- Base of a small classroom robot; everything else fixes to it. 1,000 a year, used indoors.
- Datum: under the axle's middle, x rearwards, y sideways, in mm.
- Two motors lie flat on it along x = 0, from y = ±37 to ±61. Their clamps have M2 screws at (±9.25, ±46) and keys 4 x 2.2 at (±8.35, ±43.4).
- Wheels begin at y = ±64.5.
- Ball casters at (-102, ±44): 12.9 plugs, 16 flanges below, catches 3.25 above the flange.
- M3 screws: controller (16.03, 21.16), (14.76, -27.1), (-36.04, 16.08), (-36.04, -11.86); sensor board (-90, ±32.5); add-on posts (-79.5, ±38), (-48.5, ±19.5).
- Battery 26.5 wide, centred at (3.5, 2.5), held by a 10 x 1 strap.
- A cable plug 11.8 x 4.1 passes at (-70, 0).
- Total weight 2.2 N, carried by wheels and casters.

Everything sits on or hangs under one flat level, so a sheet cut in outline does the job. Laser-cut acrylic needs no tool at 1,000 a year.

The casters' catches fix the thickness: 3 mm sheet leaves them 0.25 mm. Order extruded sheet, which is at most 5% or 0.15 mm over; cast sheet can be 0.7 mm over, and the catches would not spring out above it. The weakest section, across the cable hole, keeps about 60 mm of width. With all 2.2 N there, the stress is 48 N mm / 90 mm³ = 0.5 MPa, so weight is no concern.

The outline follows the loads. Wings reach y = ±58 under the motors and stop 6.5 mm short of the wheels. Round lobes leave at least 4 mm of material round the 13 mm caster holes.

M3 holes are 3.4 mm. The M2 slots are 2.4 mm wide, with a notch that gives each clamp key 0.1 mm on three sides and 0.6 mm towards x = 0, where the clamp's other key stops it after 0.1 mm. The strap has two 12 x 3 slots, and the cable hole is 15.5 mm. There are also four tie slots, twelve spare 4 mm holes and four of 3.5 mm. Sharp slot corners are where a drop could start a crack, and so are sharp corners where the lobes and wings meet the sides. So every inside corner is rounded: by 0.5 mm in the key notches, which also go 0.5 mm deeper towards x = 0 so that the keys' corners clear the curves and keep their 0.1 mm, and by 1 mm elsewhere.

CAD program (FreeCAD, mm):

```python
"""Chassis plate."""

import math
import FreeCAD as App
import Part
from FreeCAD import Vector

PLATE_T = 3
LOBE_X, LOBE_Y, LOBE_R = -101, 42, 13
SIDE_Y, WING_ROOT_X, WING_X, WING_Y, REAR_X, REAR_Y = 45.5, -32.5, 13, 58, 27.5, 45
WIRE_HOLE_X, WIRE_HOLE_D = -70, 15.5
SPARE_D, SPARE_HOLES = 4, ((-68.5, 14), (-68.5, 24.5), (-79.5, 14), (-87.5, 19.5), (-95, 30), (-84.5, 35.5))
ADAPTER_D, ADAPTER_HOLES = 3.5, ((-36, 27), (22, 27))
M3_CUT = 3.4
M2_HOLE = 2.4
CLAMP_SLOT_Y, CLAMP_SLOT_L, TIE_SLOT_Y, TIE_SLOT_L = 45.5, 14, 32, 3.5
CLAMP_Y = 46
CLAMP_SPAN = 18.5
KEY_Y, KEY_SIZE, KEY_PLAY = 2.6, (4, 2.2, 2), 0.2  # a key under the clamp at each screw, nearer the centre line, in a notch of the plate's slot
CASTER_X, CASTER_Y, CASTER_HOLE = -102, 44, 13
FRONT_POST = (-79.5, 38)
MID_POST = (-48.5, 19.5)
PITCH = 2.54
UNO_X, UNO_Y = 30, 23.7
UNO_HOLES = ((13.97, 2.54), (15.24, 50.8), (66.04, 7.62), (66.04, 35.56))
UNO_POSTS = [(UNO_X - x, UNO_Y - y) for x, y in UNO_HOLES]
SENSOR_SCREW_X = -90
SENSOR_SCREW_Y = 32.5
PACK_AT = (3.5, 2.5)
PACK_SIZE = (46, 26.5, 17.5)
STRAP_T = 1
STRAP_SLOT = (12, 3)
CORNER_R, NOTCH_R = 1, 0.5  # in inside corners, and in those of the key notches; sharp ones could start a crack


def both_sides(*points):
    """Each point on the left and on the right of the centre line."""
    return [(x, side * y) for x, y in points for side in (-1, 1)]


def row(count, pitch=PITCH):
    """Evenly spaced offsets about 0."""
    return [(k - (count - 1) / 2) * pitch for k in range(count)]


def upright_edges(shape):
    """The edges that run through the plate's thickness."""
    return [edge for edge in shape.Edges if abs(edge.CenterOfMass.z - PLATE_T / 2) < 0.01]


def rounded_slot(x, y, size, radius):
    """A block with rounded upright edges, centred on x, y."""
    width, length = size
    block = Part.makeBox(width, length, PLATE_T, Vector(x - width / 2, y - length / 2, 0))
    return block.makeFillet(radius, upright_edges(block))


PLATE_HOLES = (
    ("screw holes", M3_CUT, both_sides(FRONT_POST, MID_POST, (SENSOR_SCREW_X, SENSOR_SCREW_Y)) + UNO_POSTS),
    ("adapter holes", ADAPTER_D, both_sides(*ADAPTER_HOLES)),
    ("spare holes", SPARE_D, both_sides(*SPARE_HOLES)),
    ("caster seats", CASTER_HOLE, both_sides((CASTER_X, CASTER_Y))),
    ("wire hole", WIRE_HOLE_D, [(WIRE_HOLE_X, 0)]),
)
KEY_X = (CLAMP_SPAN + M2_HOLE - KEY_PLAY - KEY_SIZE[0]) / 2
PLATE_SLOTS = (
    ("tie slots", (M2_HOLE, TIE_SLOT_L), CORNER_R, both_sides(*[(x, TIE_SLOT_Y) for x in row(2, CLAMP_SPAN)])),
    ("strap slots", STRAP_SLOT, CORNER_R, [(PACK_AT[0], PACK_AT[1] + y) for y in row(2, PACK_SIZE[1] + 2 * STRAP_T)]),
    ("clamp slots", (M2_HOLE, CLAMP_SLOT_L), CORNER_R, both_sides(*[(x, CLAMP_SLOT_Y) for x in row(2, CLAMP_SPAN)])),
    # each notch opens into its clamp slot, and is deeper by its corners' radius, so that the key clears the curves
    ("key notches", (KEY_SIZE[0], KEY_SIZE[1] + KEY_PLAY), NOTCH_R, both_sides(*[(x, CLAMP_Y - KEY_Y) for x in row(2, 2 * KEY_X - KEY_PLAY - 2 * NOTCH_R)])),
)

notch_x = LOBE_X + math.sqrt(LOBE_R**2 - (SIDE_Y - LOBE_Y) ** 2)
side = [(notch_x, SIDE_Y), (WING_ROOT_X, SIDE_Y), (-WING_X, WING_Y), (WING_X, WING_Y), (REAR_X, REAR_Y)]
points = [Vector(x, y, 0) for x, y in side] + [Vector(x, -y, 0) for x, y in reversed(side)]
front_left = Vector(LOBE_X - LOBE_R, LOBE_Y, 0)
front_right = Vector(LOBE_X - LOBE_R, -LOBE_Y, 0)
outline = Part.Wire([
    Part.Arc(front_left, Vector(LOBE_X, LOBE_Y + LOBE_R, 0), points[0]).toShape(),
    *Part.makePolygon(points).Edges,
    Part.Arc(points[-1], Vector(LOBE_X, -LOBE_Y - LOBE_R, 0), front_right).toShape(),
    Part.LineSegment(front_right, front_left).toShape(),
])
plate = Part.Face(outline).extrude(Vector(0, 0, PLATE_T))

cutters = []
for _, diameter, places in PLATE_HOLES:
    cutters += [Part.makeCylinder(diameter / 2, PLATE_T, Vector(x, y, 0)) for x, y in places]
for _, size, radius, places in PLATE_SLOTS:
    cutters += [rounded_slot(x, y, size, radius) for x, y in places]
plate = plate.cut(cutters).removeSplitter()

# where the lobes and wings meet the sides
plate = plate.makeFillet(CORNER_R, [edge for edge in upright_edges(plate) if abs(abs(edge.CenterOfMass.y) - SIDE_Y) < 0.01])

result = plate
Part.show(result)
```
